- Supports the free end of a fixed, hardened 2 mm pin in a small servo's gear cover. Gears spin on the pin; the bush also limits the upper gear's end float.
- Datum: the cover's ceiling, heights measured down into the gear room.
- Cover: blind hole 3.0 mm across, 1.3 mm deep, on the pin's axis.
- Pin: 2.0 mm h5, ends 1.1 mm above the ceiling. It enters blind as the cover is lowered.
- Upper gear: its pinion's end face, 4.1 mm over the chamfered teeth, turns 1.1 mm below the ceiling at up to 420 rpm and needs about 0.1 mm of float. Around it the wheel has a 9 mm recess.
- Load at stall: about 240 N sideways.
- Greased; 5,000 a year.

A gear's steel end face rubs on this piece, and the pin presses on its bore, so it is phosphor bronze, turned from rod and reamed.

The shank is 3.02 mm across for a press fit and 1.25 mm long, just short of the hole's bottom. The flange is 1.0 mm thick, which leaves the gear its 0.1 mm of float. At 3.8 mm across it goes well inside the 9 mm recess.

The thick flange also lengthens the bore. Less the pin's chamfer and the bush's lead-in, about 1.7 mm of pin is held: 240 N / (2 × 1.7 mm) = 71 MPa. The pin does not turn, so this is a static pressure.

The bore is 2.01 mm, so the pin slides in. The press fit has 0.02 mm of grip, and about half of that reaches the bore and takes up all its play. So once the bush is in the cover, its bore is sized back to 2.01 mm with a polished plug. A ball won't do: in the blind hole its widest part stops 1 mm from the bottom, and the pin goes to 0.2 mm from it. A shallow 120-degree countersink, 0.3 mm wide all round, guides it and costs only 0.17 mm of bearing length.

The model, in build123d:

```python
"""Cover bush. z = 0 is the cover's ceiling, and z runs down into the gear room.

CEILING and the other heights of the gear stack, from which the flange is worked out, are taken up from the servo's underside.
"""

from math import radians, tan
from build123d import *

LEAD_IN, SMALL_CHAMFER = 0.3, 0.2  # at each mouth and spigot; where a wall or rim is too thin for that, and on what enters a mouth
SINK_ANGLE = 120  # the lead-in of gear and bush bores is shallow, so that it costs little bearing length
PIN_D = 2
RUNNING_PLAY = 0.01
BUSH_SEAT_D = 3
BUSH_GRIP = 0.02
BUSH_SHANK_L = 1.25
FLANGE_D = 3.8
FLANGE_T = 0.3
POCKET_FLOOR, CEILING, END_FLOAT, WHEEL_GAP = 20.1, 30.2, 0.1, 0.2
PINION_PROUD = 0.05  # beyond its wheel, so that only the pinion's end runs on a bush
FIRST_Z = POCKET_FLOOR + FLANGE_T
FIRST_PINION_L = 2.3
OUTPUT_Z, OUTPUT_FACE = FIRST_Z + FIRST_PINION_L, 4.4
THIRD_Z = OUTPUT_Z + OUTPUT_FACE + WHEEL_GAP
THIRD_HUB_L = 1.75
THIRD_SEAT_L = THIRD_HUB_L + PINION_PROUD
THIRD_PINION_L = THIRD_Z + THIRD_SEAT_L - OUTPUT_Z
COVER_FLANGE_T = CEILING - END_FLOAT - OUTPUT_Z - THIRD_PINION_L  # this bush reaches into the recess of the upper gear's wheel: 1.7 of pin, 70 MPa at stall
UP = (Align.CENTER, Align.CENTER, Align.MIN)
DOWN = (Align.CENTER, Align.CENTER, Align.MAX)


def sink_depth(d):
    return d / 2 / tan(radians(SINK_ANGLE / 2))


def sink(d):
    """A shallow countersink, d across at z = 0, as a body to cut with; it reaches down."""
    with BuildPart() as body:
        Cone(0, d / 2, sink_depth(d), align=DOWN)
    return body.part


def bush(bore, flange_t):  # the flange stands on z = 0
    with BuildPart() as part:
        Cylinder(FLANGE_D / 2, flange_t, align=UP)
        Cylinder((BUSH_SEAT_D + BUSH_GRIP) / 2, BUSH_SHANK_L, align=DOWN)
        chamfer(part.edges().group_by(Axis.Z)[0], SMALL_CHAMFER)
        Hole(bore / 2)
        with Locations((0, 0, flange_t)):
            add(sink(bore + 2 * LEAD_IN), mode=Mode.SUBTRACT)
    return part.part


COVER_BUSH = (PIN_D + RUNNING_PLAY, COVER_FLANGE_T)

result = bush(*COVER_BUSH)
```
